This is the closing member of a 2 inch butterfly valve, turned a quarter turn by hand with 13 N m and loaded by 10 bar from either side when shut, in wet food service. From the pipe's axis, it turns in two bushes of 12 mm bore lying between 30.5 and 38 mm on each side, the one side blind at 45 mm with a round end; it seals in a rubber seat with a 48 mm bore that clamping closes to about 47.5 mm, and against two flat rubber pads 22.3 mm out, with 11 mm stem holes. On the open side a handle hub has a 10 mm square socket from 44 to 56 mm, with an M5 set screw at 50.5 mm whose 3.5 mm dog, 2.5 mm long, must hold it on; open, the valve must leave 60% of the 47.5 mm pipe free, and 6,000 are made a year.

Plate and both stems are one piece, so no joint lies in the product. Cut from solid, most of the metal would become chips. It is therefore investment cast in 304 stainless, annealed, and machined on stems, rim, square and holes.

The rim is 49 mm across and fully round, 0.75 mm a side over the clamped seat. The plate is 6 mm thick to keep the pipe free. Only the bosses are 16 mm: they cover the 15.7 mm width of rim that ends at their faces. Those faces stand at 23.2 mm and press 0.9 mm into the pads.

The stems are 11.8 mm, with 1.2 mm root fillets. Pressure puts 940 N on each, 11 mm from the boss: 64 MPa in bending.

The square is 9.92 mm across flats. Its 30° ramps ease the stem through the rubber. Dog holes of 3.7 mm in two opposite flats let the handle go on either way round.

The model, in CadQuery:

```python
"""Disc."""

import math
import cadquery as cq

BORE = 47.5
FLAT_X = 43.5
RIM_SQUEEZE = 0.75
PAD_SQUEEZE = 0.9
PAD_X = 22.3
BUSH_BORE = 12
DISC_R, DISC_T = BORE / 2 + RIM_SQUEEZE, 6
BOSS_D, BOSS_X, BOSS_LENGTH, BOSS_FILLET = 16, PAD_X + PAD_SQUEEZE, 12, 1.5
STEM_D, PIVOT_END, STEM_CHAMFER, STEM_FILLET = BUSH_BORE - 0.2, 39.5, 1.2, 1.2
SQUARE, SQUARE_PLAY, SQUARE_LENGTH, SQUARE_RAMP = 10, 0.08, 12, 30  # the flats run out on ramps that ease the stem through the seat
DOG_HOLE, DOG_HOLE_DEPTH = 3.7, 2  # in two opposite flats, so the handle goes on either way round
SET_SCREW_AT = 7
SQUARE_X, SQUARE_FLAT = FLAT_X, (SQUARE - SQUARE_PLAY) / 2
RAMP_LENGTH = (STEM_D / 2 - SQUARE_FLAT) / math.tan(math.radians(SQUARE_RAMP))
SET_SCREW_X = FLAT_X + SET_SCREW_AT

stem, drive_end = STEM_D / 2, SQUARE_X + SQUARE_LENGTH

# Plate with a full round rim
disc = (
    cq.Workplane("YZ")
    .moveTo(-DISC_T / 2, 0)
    .lineTo(DISC_T / 2, 0)
    .lineTo(DISC_T / 2, DISC_R - DISC_T / 2)
    .threePointArc((0, DISC_R), (-DISC_T / 2, DISC_R - DISC_T / 2))
    .close()
    .revolve(360, (0, 0, 0), (1, 0, 0))
)

# Bosses with domed inner ends, faced to bear on the seat's pads
boss_tip = BOSS_X - BOSS_LENGTH
boss = (
    cq.Workplane("XY")
    .moveTo(boss_tip, 0)
    .lineTo(BOSS_X + BOSS_LENGTH, 0)
    .lineTo(BOSS_X + BOSS_LENGTH, BOSS_D / 2)
    .lineTo(boss_tip + BOSS_D / 2, BOSS_D / 2)
    .tangentArcPoint((boss_tip, 0), relative=False)
    .close()
    .revolve(360, (0, 0, 0), (1, 0, 0))
)
disc = (
    disc.union(boss)
    .union(boss.mirror("YZ"))
    .edges(cq.selectors.BoxSelector((-DISC_R, -DISC_T, -BOSS_D), (DISC_R, DISC_T, BOSS_D), boundingbox=True))
    .fillet(BOSS_FILLET)
    .intersect(cq.Workplane("XY").box(2 * BOSS_X, 2 * BORE, 2 * BORE))
)

# Pivot and drive stem
pivot = (
    cq.Workplane("YZ", origin=(-BOSS_X, 0, 0))
    .circle(stem)
    .extrude(BOSS_X - PIVOT_END)
    .faces("<X")
    .chamfer(STEM_CHAMFER)
)
drive = (
    cq.Workplane("YZ", origin=(BOSS_X, 0, 0))
    .circle(stem)
    .extrude(drive_end - BOSS_X)
    .faces(">X")
    .chamfer(STEM_CHAMFER)
)
disc = (
    disc.union(pivot)
    .union(drive)
    .edges("%CIRCLE")
    .filter(lambda e: abs(e.radius() - stem) < 0.01 and abs(e.Center().x) < BOSS_X + 0.1)
    .fillet(STEM_FILLET)
)

# Drive square
flat = (
    cq.Workplane("XY")
    .polyline([
        (SQUARE_X - 2 * RAMP_LENGTH, 2 * stem - SQUARE_FLAT),
        (SQUARE_X, SQUARE_FLAT),
        (drive_end, SQUARE_FLAT),
        (drive_end, 2 * stem - SQUARE_FLAT),
    ])
    .close()
    .extrude(stem, both=True)
)
for angle in range(0, 360, 90):
    disc = disc.cut(flat.rotate((0, 0, 0), (1, 0, 0), angle))

# Holes for the set screw's dog, which keeps the handle on
dog_hole = (
    cq.Workplane("XY", origin=(SET_SCREW_X, 0, SQUARE_FLAT))
    .circle(DOG_HOLE / 2)
    .extrude(-DOG_HOLE_DEPTH)
)
disc = disc.cut(dog_hole).cut(dog_hole.mirror("XY"))

result = disc
```
